When a charging connector is plugged into a car, splashed water must not reach its contacts. A ring at the bottom of the connector's round nose has to seal against the end of the car's inlet.
- Depths run inward from the nose's mating face.
- The nose's floor lies at 39 mm. Just above it the shell is 34.8 mm across inside.
- The inlet's end face stops at 33.5 mm.
- The contact tubes reach out to 15.7 mm from the axis. One screw boss, from a depth of 33.8 mm to the floor, reaches 16.0 mm.
- All plugging effort together may be 100 N, and the contacts need part of that. The seal also pushes back on the latch, which a thumb must release.
- The ring has to stay in place when the connector is pulled out.
- Mated protection IP44; -30 to 40 °C, with contacts up to 50 K warmer.
- One per connector, 30,000 a year.

The seal must follow the inlet's face without pushing back much. A plain ring 1.7 mm wide and 6.5 mm high, squeezed by 1 mm, would need about 1.5 MPa x 0.15 x 179 mm² = 40 N, too large a share of the 100 N. So only the foot is solid, and a thin lip rises from it. The lip is 0.5 mm thick at its tip and can bend.

The tip stands at a depth of 32.5 mm, so the inlet presses it back by 1 mm. The foot is 2.5 mm high and 35.2 mm across, 0.4 mm more than the shell, which presses it inward by 0.2 mm all round. Inside, the ring measures 31.8 mm before it is fitted; in place it just touches the contact tubes, and the boss dents it by about 0.3 mm.

The press fit alone does not hold the ring in frost. From 20 to -30 °C silicone shrinks more than the shell's glass-filled nylon by about 0.00025/K x 50 K x 35 mm = 0.44 mm, which uses up the 0.4 mm. Only the boss then still pinches the ring, at one place, and a lip frozen to the inlet can pull it out. So the foot is bonded to the nose's floor all round, over its full width of 1.7 mm, with neutral-cure silicone adhesive on a primer for nylon. On each millimetre of the ring's length the bond holds about 1.7 mm x 1 MPa = 1.7 N, while ice on a lip pressed 1 mm wide pulls with about 1 mm x 0.3 MPa = 0.3 N. The ring is pressed right down onto the floor as it is bonded, so that the lip keeps its depth. The adhesive takes about a day to cure, and the contacts go in after that.

Soft silicone of 40 Shore A suits both ends of the range, from -30 °C to about 90 °C beside hot contacts. The ring is compression moulded and parted at its foot, which keeps the flash off the lip. The push it adds still has to be measured.

The model, in CadQuery:

```python
"""Face seal. Its foot is bonded to the nose's floor; the inlet's insulator presses its lip back by 1 mm."""

import cadquery as cq

NOSE_BORE = 35.2
NOSE_L = 33.5
NOSE_FLOOR = 39


def turned(*profile):
    """A profile of (radius, z) revolved about z."""
    return cq.Workplane("XZ").polyline(profile).close().revolve(360, (0, 0, 0), (0, 1, 0))


r = NOSE_BORE / 2

result = turned((r - 1.7, NOSE_FLOOR), (r - 1.7, NOSE_L - 1), (r - 1.2, NOSE_L - 1), (r - 0.8, NOSE_L + 2), (r, NOSE_FLOOR - 2.5), (r, NOSE_FLOOR))
```
